Between the foot of a desk globe and the arc that carries its ball stands this short, visible, mirror-bright part. With its foot face as datum, the arc's lowest point is 38 mm up; the arc is a strip 14 mm wide, bent to an outer radius of 113 mm about a horizontal axis, and an M4 screw comes down through it on the centre line and reaches 9 mm below that point. From below, an M6 screw reaches 10.3 mm into the foot and pulls with 2,500 N against a thin cover backed by a steel disc. A hand on the ball presses down with 53 N, and a 3 N push may act 151 mm above the foot; 40,000 a year are wanted.

Two blind threads on one axis and a round shape make this a turned part. I choose free-cutting 11SMnPb30 in 16 mm bright bar, so the outside needs only polishing and chrome. That diameter also stands 1 mm beyond the strip on each side.

The top is milled to a saddle of 113 mm radius, so the screw pulls the arc into a full seat instead of onto a line, where it would rock.

The M4 thread runs 10.5 mm below the saddle's lowest point and the M6 thread 13 mm up from the foot, both deeper than their screws reach. The drilled holes stop about 6.5 mm apart, so they don't meet.

The foot is square, with a 0.3 mm chamfer. The 3 N push makes about 450 N mm there, while the clamp keeps the whole foot seated up to some 2,500 N × 7.7 mm / 4 ≈ 4,800 N mm, where its far edge would start to lift.

The part in FreeCAD (millimetres):

```python
"""Post."""

from math import radians, tan
import FreeCAD as App
import Part
from FreeCAD import Vector

ARC_R = 110
ARC_T = 3
ARC_OUT = ARC_R + ARC_T
M4 = 4
M4_PITCH = 0.7
M6 = 6
M6_PITCH = 1
DRILL_POINT = 118
POST_D, POST_L, POST_CHAMFER = 16, 38, 0.3  # length to the bottom of the saddle
SADDLE_RISE = 0.5  # stock above the saddle's bottom
TOP_TAP, TOP_DRILL, FOOT_TAP, FOOT_DRILL = 11, 13.5, 13, 16  # depths


def point_depth(d):
    return d / 2 / tan(radians(DRILL_POINT / 2))


def tapped_hole(d, pitch, tap_depth, drill_depth):
    """A blind tapped hole, from z = 0 downward."""
    core = (d - pitch) / 2
    down = Vector(0, 0, -1)
    thread = Part.makeCylinder(d / 2, tap_depth, Vector(0, 0, 0), down)
    drill = Part.makeCylinder(core, drill_depth, Vector(0, 0, 0), down)
    point = Part.makeCone(core, 0, point_depth(2 * core), Vector(0, 0, -drill_depth), down)
    return thread.multiFuse([drill, point]).removeSplitter()


top_hole = tapped_hole(M4, M4_PITCH, TOP_TAP, TOP_DRILL).translated(Vector(0, 0, POST_L + SADDLE_RISE))
foot_hole = tapped_hole(M6, M6_PITCH, FOOT_TAP, FOOT_DRILL).rotated(Vector(0, 0, 0), Vector(1, 0, 0), 180)

# saddle, on which the screw seats the arc
saddle = Part.makeCylinder(
    ARC_OUT, 2 * POST_D, Vector(0, -POST_D, POST_L + ARC_OUT), Vector(0, 1, 0)
)

post = Part.makeCylinder(POST_D / 2, POST_L + SADDLE_RISE)
foot_edges = [e for e in post.Edges if e.CenterOfMass.z < 0.01]
post = post.makeChamfer(POST_CHAMFER, foot_edges)
post = post.cut(top_hole).cut(foot_hole).cut(saddle).removeSplitter()

result = post
Part.show(result)
```
